A mining truck's two tipping cylinders stand side by side in its box-section spine, on one 110 mm pin across the truck. We need the member that carries the middle of that pin; 30 a year. Measure from the pin's centre. The cylinder eyes leave 60 mm between them. The spine's flanges have their inner faces 1,370 and 1,970 above, and its cross webs stand 1,275 ahead and behind. The bottom flange is open from 270 ahead to 710 behind, the top one from 220 ahead to 980 behind.

A 40 mm body lug comes down on the same centre plane, 220 behind the pin. Its end is 200 wide and 1,895 above the pin, and it widens to 510 at the upper flange. The pin pushes down with up to 1.3 MN at a 6° lean, and with 0.5 MN at 21° when the body is up. Mud and spray reach everything.

The load has to travel from a pin hanging 1.37 m below the spine into both flanges and both cross webs. One flat plate does that, cut from 40 mm S355 and welded in. It leaves 10 mm to each cylinder eye.

The leg is 300 wide at its foot. Through the pin hole about 230 × 40 remains, so 1.3 MN gives 141 MPa. Below the hole there is 130 of metal. The raised cylinders lean back, and their sideways share of 0.18 MN bends the leg at the spine with about 250 kN m. The rear edge therefore slopes out until the leg is 650 wide there, which keeps bending near 88 MPa. A 200 radius leads it into the spine.

The top edge is notched 100 deep for the body lug. That leaves 25 under the lug, and the notch has R100 corners. The pin hole is bored and honed after welding, in line with its neighbours.

The part in CadQuery (millimetres):

```python
"""Keel. Between the hoist cylinders: it carries the middle of their lower pin, and is notched for the body's middle lug.
Drawn flat: x runs toward the truck's rear and y up from the ground, so the pin's centre lies at (0, 780)."""

import cadquery as cq

ROW_PITCH = 2900
FRAME_LOW = 2120
FRAME_TOP = 2780
FLANGE_T = 30
WEB_T = 25
WEB_LOW = FRAME_LOW + FLANGE_T
WEB_TOP = FRAME_TOP - FLANGE_T
CROSS_Y = 150
CROSS_OUT = CROSS_Y + WEB_T
HOIST_BAY_HALF = ROW_PITCH / 2 - CROSS_OUT
HOIST_LOW = (0, 780)
HOIST_TOP = (220, 2875)
HOIST_PIN_D = 110
HANGER_T = 40
HOIST_FOOT = HOIST_LOW[1] - 185
MIDDLE_LUG_DROP = 200


end, (y, z) = HOIST_BAY_HALF, HOIST_TOP
notch_low = z - MIDDLE_LUG_DROP - 25

# (x, y) corners; (x, y, r) rounds that corner
points = [
    (-end, WEB_LOW),
    (-150, WEB_LOW, 100),
    (-150, HOIST_FOOT, 100),
    (150, HOIST_FOOT, 100),
    (500, WEB_LOW, 200),
    (end, WEB_LOW),
    (end, WEB_TOP),
    (y + 340, WEB_TOP),
    (y + 140, notch_low, 100),
    (y - 140, notch_low, 100),
    (y - 340, WEB_TOP),
    (-end, WEB_TOP),
]

part = (
    cq.Workplane("XY")
    .polyline([p[:2] for p in points])
    .close()
    .moveTo(*HOIST_LOW)
    .circle(HOIST_PIN_D / 2)
    .extrude(HANGER_T)
)
for px, py, radius in [p for p in points if len(p) == 3]:
    part = part.edges(cq.selectors.NearestToPointSelector((px, py, HANGER_T / 2))).fillet(radius)

result = part
```
